A mobile robot charges by backing onto a dock. Two conductors on its rear face, one above the other, touch two sprung bars on the dock. Design the conductor on the robot.

- The dock's bars are 80 × 10 mm with round ends, 23 mm apart in height, and press with 7 to 15 N each.
- The robot may stop 20 mm to either side.
- Charge: 3.1 A at 43.8 V.
- If the robot overruns, each conductor takes 720 N.
- It sits in an insulating block whose face is 94 × 43 mm. It must stand proud of that face, which is itself 1.5 mm proud of the shell.
- Its seat in the block is 7.5 mm deep, and behind it the block is 5.2 mm thick. M4 × 10 screws come through 4.5 mm holes from behind, and an M3 × 6 screw with a ring terminal 0.8 mm thick comes through a round-ended opening of 18 × 8 mm.
- Nothing may stand above the contact face.
- Yearly need: 1,000.

The contact face must stay smooth and clean, so every fixing enters from the back. That asks for a solid bar rather than a thin strip.

Brass C360 mills and taps easily and conducts well. Nickel plating keeps the face from tarnishing. The bar is 86 × 12 mm with round ends. With the robot 20 mm off, it still overlaps the dock's bar by 63 mm, and it is 2 mm higher than that bar. The two conductors remain 11 mm apart.

It is 10 mm thick, and so stands 2.5 mm proud of the block's face. Two M4 threads at 28 mm either side of the middle are 6 mm deep; the screws enter by 4.8 mm. A central M3 thread, 6.5 mm deep, takes the terminal. None of them breaks through to the face.

In an overrun, 720 N presses on the block with only 0.9 MPa, over the 840 mm² that the openings for screws and terminal leave. A 1 mm chamfer round the front lets the dock's bar slide on without catching.

The part in CadQuery (millimetres):

```python
"""Contact strip. Its back lies at z = 0 and its contact face at z = 10; its length runs along x."""

import cadquery as cq

PITCH = {3: 0.5, 4: 0.7, 5: 0.8, 6: 1, 8: 1.25, 10: 1.5, 12: 1.75}  # ISO metric coarse
STRIP_SIZE = (86, 12, 10)
STRIP_SCREW_Y = 28
STRIP_THREAD = (4, 6)
TERMINAL_THREAD = (3, 6.5)
size = STRIP_SIZE[:2]
length = STRIP_SIZE[2]
screw_y = STRIP_SCREW_Y
fixing = STRIP_THREAD

part = cq.Workplane("XY").slot2D(*size).extrude(length).faces(">Z").edges().chamfer(1)

for x, (d, depth) in ((-screw_y, fixing), (0, TERMINAL_THREAD), (screw_y, fixing)):
    seat = cq.Workplane("XY", origin=(x, 0, 0))
    part = part.cut(seat.circle(d / 2).extrude(depth))
    part = part.cut(seat.circle((d - PITCH[d]) / 2).extrude(depth + 1.2))

result = part
```
